The moving frame of a stacker's mast has two upright I-rails, 630 mm between centres, with flanges 62 mm wide. Near the foot each rail carries a guide roller, 44.5 mm outside the rail's centre, which pushes fore and aft with up to 15 kN. Both push the same way, so they twist the rails in opposite senses. A cross member on the rails' back faces must stop this. Take those faces and the rollers' axis as datum. There is room from 0 to 27 mm behind the faces, from 6 mm to 72 mm above the axis, and 350 mm to each side of the middle. Other parts lie at all these limits. The product needs 200 a year, for indoor use.

Each roller twists its rail with 15 kN x 44.5 mm = 0.67 kN m about the vertical. As the two are opposed, the tie is bent evenly over its whole length, in the direction of its thickness. That makes thickness the size that counts.

A bar 25 mm thick and 56 mm high has 5,830 mm³ and sees 114 MPa. At half the thickness it would see four times as much, more than the 355 MPa at which S355 yields.

It stands 10 to 66 mm above the rollers' axis, close to where the twist enters, and leaves 2 mm between its back and the screw heads that pass on the carriage. At 672 mm long it ends 10 mm short of each flange's outer edge, which leaves a ledge for the weld.

It is a plain rectangle, laser-cut from plate and welded to both rails, with no holes.

The part in build123d (millimetres):

```python
"""Mast tie. Keeps the rails from twisting under the low rollers.
The rollers' axis is at z = 74, and the rails' back faces are at y = 350."""

from math import radians, sin, tan
from build123d import *

RAIL_FRONT, TRACK = 228, 89  # track: the width in which a roller runs
OUTER_WALL = 18
TRACK_Y = RAIL_FRONT + OUTER_WALL + TRACK / 2
INNER_X = 315
INNER_WALL = 15
INNER_FLANGE = 31
INNER_BACK = TRACK_Y + TRACK / 2 + INNER_WALL
TIE_Z = 84
TIE_H = 56
TIE_T = 25
Y = Vector(0, 1, 0)


def shape(points):
    """A face through corners (u, v); a third number rounds the corner, a negative one chamfers it."""
    corners, ends = [Vector(*p[:2]) for p in points], []
    for k, p in enumerate(points):
        here, size = corners[k], p[2] if len(p) > 2 else 0
        a, b = (corners[k - 1] - here).normalized(), (corners[(k + 1) % len(points)] - here).normalized()
        half = radians(a.get_angle(b)) / 2
        run = size / tan(half) if size > 0 else -size
        ends.append((here + a * run, here + (a + b).normalized() * (size / sin(half) - size) if size > 0 else None, here + b * run))
    edges = []
    for (a, mid, b), (after, _, _) in zip(ends, ends[1:] + ends[:1]):
        if (a - b).length > 1e-6:
            edges.append(Edge.make_line(a, b) if mid is None else Edge.make_three_point_arc(a, mid, b))
        if (after - b).length > 1e-6:
            edges.append(Edge.make_line(b, after))
    face = Face(Wire(edges))
    return face if face.normal_at().Z > 0 else -face


def oblong(u0, u1, v0, v1, r=0):
    u0, u1 = sorted((u0, u1))
    return shape([(u0, v0, r), (u1, v0, r), (u1, v1, r), (u0, v1, r)])


def centred(w, h, r=0, u=0, v=0):
    return oblong(u - w / 2, u + w / 2, v - h / 2, v + h / 2, r)


def along_y(face, a, b, mode=Mode.ADD):
    """Extrudes an (x, z) sketch from y = a to b."""
    return extrude(Plane.XZ.offset(-min(a, b)) * face, abs(b - a), dir=Y, mode=mode)


with BuildPart() as part:
    along_y(centred(2 * (INNER_X + INNER_FLANGE - 10), TIE_H, 0, 0, TIE_Z + TIE_H / 2), INNER_BACK, INNER_BACK + TIE_T)

result = part.part
```
